An operator's control box has a frame of four straight members joined by corner pieces. This is the upright on the right.

Datum: the member's own centre; x toward the middle of the box, y from back to front, z up.

- Corner pieces meet it at z = ±160. Each has a plug of 31.6 (x) × 111.6 (y) mm that pushes 20 mm into it.
- A front and a back panel, each 3 mm thick, lie on it at y = ±60 and lap its inner edge by 14 mm. Each is held by one M4 × 8 screw at x = 13, z = -70.
- Push buttons begin at x = 38.
- It carries about 30 N of the box's own weight, and knocks in use.
- Wet hall, wet gloves.
- 60 a year.

The corner plugs call for a hollow member, and at 60 a year stock tube is the sensible way to get one. It is 6063-T6 aluminium tube, 120 × 40 mm with a 4 mm wall and square corners, sawn to 320 mm. The inside is 112 × 32 mm, so each plug slides in with 0.4 mm of play.

The 4 mm wall is there for the threads. Each M4 × 8 screw passes 3 mm of panel and has 5 mm left, enough to use the whole wall. The two holes lie on one line at x = 13, z = -70, but the far wall begins 116 mm in, beyond the reach of an ordinary M4 tap. So each wall is drilled and tapped from its own side, and the tube is turned over in between.

The inner face lies at x = 20, which leaves 18 mm to the buttons. The weight it carries is negligible for this section. Bare 6063 withstands water and wet gloves.

CAD program (CadQuery, mm):

```python
"""Pendant side."""

import cadquery as cq

PENDANT_H, PENDANT_D, PENDANT_RIM, PENDANT_WALL, PANEL_LAP = 400, 120, 40, 4, 14
PANEL_SCREW_D, PANEL_SCREW_Z = 4, -70


def box_tube(length, w, h, wall):
    """Hollow section; aluminium tube is sharp."""
    return (
        cq.Workplane("XY")
        .rect(w, h)
        .rect(w - 2 * wall, h - 2 * wall)
        .extrude(length / 2, both=True)
    )


def make_pendant_side():
    tube = box_tube(PENDANT_H - 2 * PENDANT_RIM, PENDANT_RIM, PENDANT_D, PENDANT_WALL)
    bore = (
        cq.Workplane("XZ")
        .center((PENDANT_RIM - PANEL_LAP) / 2, PANEL_SCREW_Z)
        .circle(PANEL_SCREW_D / 2)
        .extrude(PENDANT_D / 2, both=True)
    )
    return tube.cut(bore)


result = make_pendant_side()
```
